The camera block of a desk robot is a cube, open at the back for work on the drive inside. This piece closes it.

- Datum: middle of the cube's lower rear edge.
- The cube's back is 64 mm wide and 60 mm high, with 2 mm rounded corners.
- It offers M2 threads at x ±23, heights 6 and 54.
- The next block turns 7.5 mm above the cube's roof and must stay free.
- Up to 25 mm behind the cube may be used.
- Technicians take it off and on with a hand tool.
- Visitors press it with 5 N, and it is wiped with a damp cloth.
- No tooling budget; 150 are needed each year.

A flat closing piece without tooling money is a laser-cut sheet: 5052-H32, 1.2 mm thick, anodised against wiping. Between the screws, 48 mm apart, a 5 N press bends it by 5 × 48³ / (48 × 70 000 × 9.2) = 0.02 mm, so it needs no ribs.

It is 64 mm wide like the cube, and its lower corners are rounded by 2 mm to match. Four 2.3 mm holes take M2 screws.

The top edge is bent outward by 85° into a lip with 11.5 mm of flat. The lip reaches 14 mm behind the cube and rises to 61.2 mm, which leaves 6.3 mm to the block that turns above. The bend has an inside radius of 1.5 mm and starts at 57.5 mm. That keeps it 2.3 mm from the edge of the upper holes, so they stay round.

The model, in CadQuery:

```python
"""Rear plate. Origin: the middle of its lower edge, on the cube's back; the lip leans out behind the roof."""

import math
import cadquery as cq

M2_CLEAR = 2.3
CUBE_W = 64
CUBE_H = 60
CUBE_R = 2
PLATE_T = 1.2
REAR_SCREW_X = 23
REAR_SCREW_DZ = 24
LIP_L, LIP_ANGLE, LIP_BEND, LIP_Z = 11.5, 85, 1.5, 57.5


def polar(r, angle, about=(0, 0)):
    return about[0] + r * math.cos(math.radians(angle)), about[1] + r * math.sin(math.radians(angle))


def corners(dx, dy, about=(0, 0)):
    return [(about[0] + s * dx, about[1] + t * dy) for s in (-1, 1) for t in (-1, 1)]


REAR_SCREWS = corners(REAR_SCREW_X, REAR_SCREW_DZ, (0, CUBE_H / 2))

centre, turn = (LIP_BEND + PLATE_T, LIP_Z), 180 - LIP_ANGLE
middle = 180 - LIP_ANGLE / 2
inner, outer = LIP_BEND, LIP_BEND + PLATE_T

plate = (
    cq.Workplane("YZ")
    .moveTo(0, 0)
    .lineTo(0, LIP_Z)
    .threePointArc(polar(outer, middle, centre), polar(outer, turn, centre))
    .lineTo(*polar(LIP_L, turn - 90, polar(outer, turn, centre)))
    .lineTo(*polar(LIP_L, turn - 90, polar(inner, turn, centre)))
    .lineTo(*polar(inner, turn, centre))
    .threePointArc(polar(inner, middle, centre), (PLATE_T, LIP_Z))
    .lineTo(PLATE_T, 0)
    .close()
    .extrude(CUBE_W / 2, both=True)
)
plate = (
    plate.edges()
    .filter(lambda e: abs(e.Length() - PLATE_T) < 1e-3 and (e.Center().z < 1 or e.Center().y > LIP_L))
    .fillet(CUBE_R)
)
plate = (
    plate.copyWorkplane(cq.Workplane("XZ"))
    .pushPoints(REAR_SCREWS)
    .hole(M2_CLEAR, PLATE_T)
)

result = plate
```
